This piece makes one slice of a mesh grill basket: across the floor and up both long walls. Eighteen stand 12 mm apart, so we need 900,000 a year.

Datum: the grate surface at z = 0, the basket's mid-plane at y = 0. The mouth's rim is a 4 mm wire each side, centred at y = ±68, z = 61.5, and the piece is welded to its inner side. Nothing may stand above the rim's top at z = 63.5, where the lid closes. Five 1.4 mm level wires are welded inside each wall at y = ±64.9, z = 9 to 55 in steps of 11.5. Welds sink 0.5 mm. More wires cross on top of the floor part, which must sit flat on the grate.

A kilo of food puts 0.56 N on each. The one next to the handle also sees an estimated 85 N mm from the twisting rim. One die has to form the whole mesh.

Cold-drawn C9D steel wire of 1.4 mm, cut straight, welded into the flat panel and folded with it into a U. Food alone bends the floor part with 0.56 x 132 / 8 = 9 N mm, or 34 MPa. The rib next to the handle is the hard case: 85 N mm over 0.27 mm³ is about 315 MPa in the plain wire, against a 0.2% proof stress of at least 500 for the cold-drawn wire. Weld heat softens it next to each crossing, so that one needs a test.

The floor part is centred at z = 0.7 and rests on the grate. The walls stand at y = ±65.8, which puts them 0.5 mm into the rim's inner side. They end at z = 62.5, 1 mm under the rim's top. The folds have a 2.7 mm centre-line radius, 2 mm inside, so more than one wire thickness.

Each wall has six shallow saddles, where the five level wires and the rim sink in as they are welded.

The part in FreeCAD (millimetres):

```python
"""Cross rib."""

import math

import FreeCAD as App
import Part
from FreeCAD import Vector

WIDTH = 140
HEIGHT = 70
FRAME_D = 4
MESH_D = 1.4
SET_DOWN = 0.5  # a wire sinks this far onto the wire that it is resistance-welded to
ON_FRAME, ON_MESH = [(d + MESH_D) / 2 - SET_DOWN for d in (FRAME_D, MESH_D)]  # between the centre lines at a weld
TRIM = 1  # a wire's end past its last crossing
LEVEL_COUNT, LEVEL_PITCH, LEVEL_Z = 5, 11.5, 9
FOLD_R = 2.7
LEVEL_ZS = [LEVEL_Z + i * LEVEL_PITCH for i in range(LEVEL_COUNT)]
RIM_Y = (WIDTH - FRAME_D) / 2
RING_SPAN = 5.6  # from the rim's centre line up to the locked lid frame's, at the hinge
LID_Z = HEIGHT - MESH_D / 2 - ON_FRAME  # the locked lid frame's centre line at the hinge; the mesh wires on it reach up to HEIGHT
RIM_Z = LID_Z - RING_SPAN
CROSS_Z = MESH_D / 2
SIDE_Y = RIM_Y - ON_FRAME
SIDE_WIRE_YS = (ON_MESH - SIDE_Y, SIDE_Y - ON_MESH)


def cross_rib_path():
    """Floor and both long walls; the ends lie inside the rim, under its top."""
    top = RIM_Z + TRIM
    fold_y = SIDE_Y - FOLD_R
    fold_z = CROSS_Z + FOLD_R
    mid = FOLD_R * math.sqrt(0.5)
    right_top = Vector(0, SIDE_Y, top)
    right_wall = Vector(0, SIDE_Y, fold_z)
    right_floor = Vector(0, fold_y, CROSS_Z)
    left_floor = Vector(0, -fold_y, CROSS_Z)
    left_wall = Vector(0, -SIDE_Y, fold_z)
    left_top = Vector(0, -SIDE_Y, top)
    return Part.Wire([
        Part.LineSegment(right_top, right_wall).toShape(),
        Part.Arc(right_wall, Vector(0, fold_y + mid, fold_z - mid), right_floor).toShape(),
        Part.LineSegment(right_floor, left_floor).toShape(),
        Part.Arc(left_floor, Vector(0, -fold_y - mid, fold_z - mid), left_wall).toShape(),
        Part.LineSegment(left_wall, left_top).toShape(),
    ])


def crossing_wires(d, centres):
    """Wires of diameter d along X, at (y, z) centres."""
    return [
        Part.makeCylinder(d / 2, 2 * MESH_D, Vector(-MESH_D, y, z), Vector(1, 0, 0))
        for y, z in centres
    ]


walls = [(y, z) for y in SIDE_WIRE_YS for z in LEVEL_ZS]

profile = Part.Wire([Part.makeCircle(MESH_D / 2, Vector(0, SIDE_Y, RIM_Z + TRIM))])
rib = cross_rib_path().makePipeShell([profile], True, False)

result = rib.cut(
    crossing_wires(MESH_D, walls)
    + crossing_wires(FRAME_D, [(-RIM_Y, RIM_Z), (RIM_Y, RIM_Z)])
)
Part.show(result)
```
